Between two ball bearings on a 25 mm shaft sits a ring magnet that tells the angle of a pedal actuator's output. Design the piece that holds it and keeps the bearings apart.

Measure from the front bearing's rear face. The next bearing begins at 11 mm. Inner rings are 28.8 mm across, and only they may be touched, since the outer rings stand still. The magnet is 35 mm outside, 28 mm inside and 5 mm thick. It must stay 3 mm from the bearings' steel on both sides, and no magnetic path may lead its field away. A 2 mm pin stands out of the shaft at 8 mm, to a radius of 15.5 mm. It must fix the angle of the magnet, whose rear face has a matching notch.

Torque is negligible. No water gets in there. 200 a year.

The field must not be short-circuited, so steel is out; I turn the sleeve from 6061-T6 bar and face it to 11 mm.

The bore is 25.05 mm, which slides over the shaft and leaves a film for retaining compound. The body is 27.9 mm across. That fits the magnet's bore and bears on the inner rings only.

A flange of 32 mm begins at 8 mm. With the magnet glued against it, the magnet lies from 3 to 8 mm, which is 3 mm from either bearing. The flange stops 0.5 mm short of the rear end, so it can't rub on the standing outer ring.

One slot, 2.1 mm wide, is milled from the rear through flange and wall. It passes over the pin as the sleeve goes on, and the pin then reaches into the magnet's notch. So one pin sets both pieces.

The part in CadQuery (millimetres):

```python
"""Magnet sleeve. Spaces the inner rings, and keeps the magnet off the steel."""

import cadquery as cq

LEAD = 0.4  # lead-in of the bore and of the magnet's seat
BEARING_W = 7
BEARING_XS = (75, 93)
SLEEVE_X, SLEEVE_L = BEARING_XS[0] + BEARING_W, BEARING_XS[1] - BEARING_XS[0] - BEARING_W
SLEEVE_BORE, SLEEVE_FLANGE_D, SLEEVE_RELIEF = 25.05, 32, 0.5
MAGNET_T = 5
MAGNET_SEAT = 27.9
MAGNET_X = SLEEVE_X + (SLEEVE_L - MAGNET_T) / 2
INDEX_X = MAGNET_X + MAGNET_T
INDEX_SLOT = 2.1


def turned(outline):
    """A solid of revolution about z, from (diameter, z) round its half section."""
    return (
        cq.Workplane("XZ")
        .polyline([(d / 2, z) for d, z in outline])
        .close()
        .revolve(360, (0, 0), (0, 1))
    )


shoulder, back = INDEX_X - SLEEVE_X, SLEEVE_L - SLEEVE_RELIEF
sleeve = turned([(SLEEVE_BORE, 0), (MAGNET_SEAT - LEAD, 0), (MAGNET_SEAT, LEAD), (MAGNET_SEAT, shoulder), (SLEEVE_FLANGE_D, shoulder), (SLEEVE_FLANGE_D, back),
                 (MAGNET_SEAT, back), (MAGNET_SEAT, SLEEVE_L), (SLEEVE_BORE + LEAD, SLEEVE_L), (SLEEVE_BORE, SLEEVE_L - LEAD)])
slot = (
    cq.Workplane("XY", origin=(0, 0, shoulder - INDEX_SLOT / 2))
    .box(SLEEVE_FLANGE_D, INDEX_SLOT, SLEEVE_L, centered=(False, True, False))
)

result = sleeve.cut(slot)
```
